Between a robot's tool flange and its exchangeable massage tip sits a holder, 500 of which are needed a year. Measured forward from the flange's face, the flange has four M6 threads on a 50 mm circle, a 6 mm pin on the same circle midway between two of them, a 63 mm boss that reaches back to −18 mm, and behind it an 86 mm band whose four screw heads, on a 69 mm circle, should be hidden. The tip seats at +39 mm with a plug 71.94 mm across and 20 mm long, which has a 5.1 mm side hole, 4 mm deep, 11 mm behind the seat and at the pin's angle; it must come off with one tool, let a 3.5 mm heater lead through, and bear 100 N from any side, 61 mm beyond the seat.

The holder is a cup, turned from 6061-T6 bar in two chuckings and painted on its outside only: a coat in the bore or the recess would use up their play.

Its 72 mm bore takes the tip's plug with 0.06 mm of play. The bore is 33 mm deep, so the M6 heads on its floor stay 7 mm clear of the plug. The floor is 6 mm thick, has holes for the four screws and the pin, and a 28 mm opening for the lead. Behind it, a 4 mm deep recess centres the cup on the flange's boss.

One M5 thread goes through the 6 mm wall, 11 mm behind the seat. Its set screw enters the plug's side hole and holds the tip against pull and turning, while the plug and the seat's rim take the side load.

The outside is 84 mm across, a step inside the band. A 3 mm thick skirt runs back to 0.3 mm from the band and hides the screw heads.

The model, in FreeCAD:

```python
"""Tool sleeve. z = 0 lies 46 mm behind the flange's face, and +Z points to the tip."""

import math
import FreeCAD as App
import Part
from FreeCAD import Vector

FLANGE_REACH = 107
J7_SEAM = 61
BAND_LENGTH = 28
SLEEVE_R = 42
SLEEVE_END = 85
FLANGE_FACE = FLANGE_REACH - J7_SEAM
CORE_R = 36
SLIP = 0.015
X = Vector(1, 0, 0)
Z = Vector(0, 0, 1)
CLEAR = {6: 6.6}


def polar(r, angle, z=0):
    return Vector(r * math.cos(math.radians(angle)), r * math.sin(math.radians(angle)), z)


def circle_of(r, count, z=0, first=0):
    return [polar(r, first + k * 360 / count, z) for k in range(count)]


def chamfered(points):
    """A polygon's corners; one with a third number is chamfered by it."""
    out = []
    for k, p in enumerate(points):
        if len(p) == 2:
            out.append(p)
            continue
        for q in (points[k - 1], points[(k + 1) % len(points)]):
            t = p[2] / math.dist(p[:2], q[:2])
            out.append((p[0] + t * (q[0] - p[0]), p[1] + t * (q[1] - p[1])))
    return out


def half_section(points):
    """A sketch to revolve about Z, from (radius, z) corners."""
    corners = [Vector(r, 0, z) for r, z in chamfered(points)]
    return Part.Face(Part.makePolygon(corners + corners[:1]))


def cutter(at, way, d, depth):
    return Part.makeCylinder(d / 2, depth + 0.1, at - way * 0.05, way)


FLANGE_HOLES, FLANGE_PIN = circle_of(25, 4, FLANGE_FACE, 45), polar(25, 0, FLANGE_FACE)  # ISO 9409-1-50-4-M6
SLEEVE_FLOOR, LOCK_Z = FLANGE_FACE + 6, SLEEVE_END - 11

section = [
    (SLEEVE_R - 3, BAND_LENGTH + 0.3, 0.3),
    (SLEEVE_R, BAND_LENGTH + 0.3, 0.4),
    (SLEEVE_R, SLEEVE_END, 0.4),
    (CORE_R, SLEEVE_END, 0.5),
    (CORE_R, SLEEVE_FLOOR),
    (14, SLEEVE_FLOOR),
    (14, FLANGE_FACE),
    (31.5 + SLIP, FLANGE_FACE),
    (31.5 + SLIP, FLANGE_FACE - 4, 0.4),
    (SLEEVE_R - 3, FLANGE_FACE - 4),
]

holes = [cutter(p + Z * 6, -Z, CLEAR[6], 6) for p in FLANGE_HOLES]
holes.append(cutter(FLANGE_PIN + Z * 6, -Z, 6.1, 6))
holes.append(cutter(Vector(SLEEVE_R, 0, LOCK_Z), -X, 5, SLEEVE_R - CORE_R + 0.4))

result = half_section(section).revolve(Vector(0, 0, 0), Z, 360).cut(holes)
Part.show(result)
```
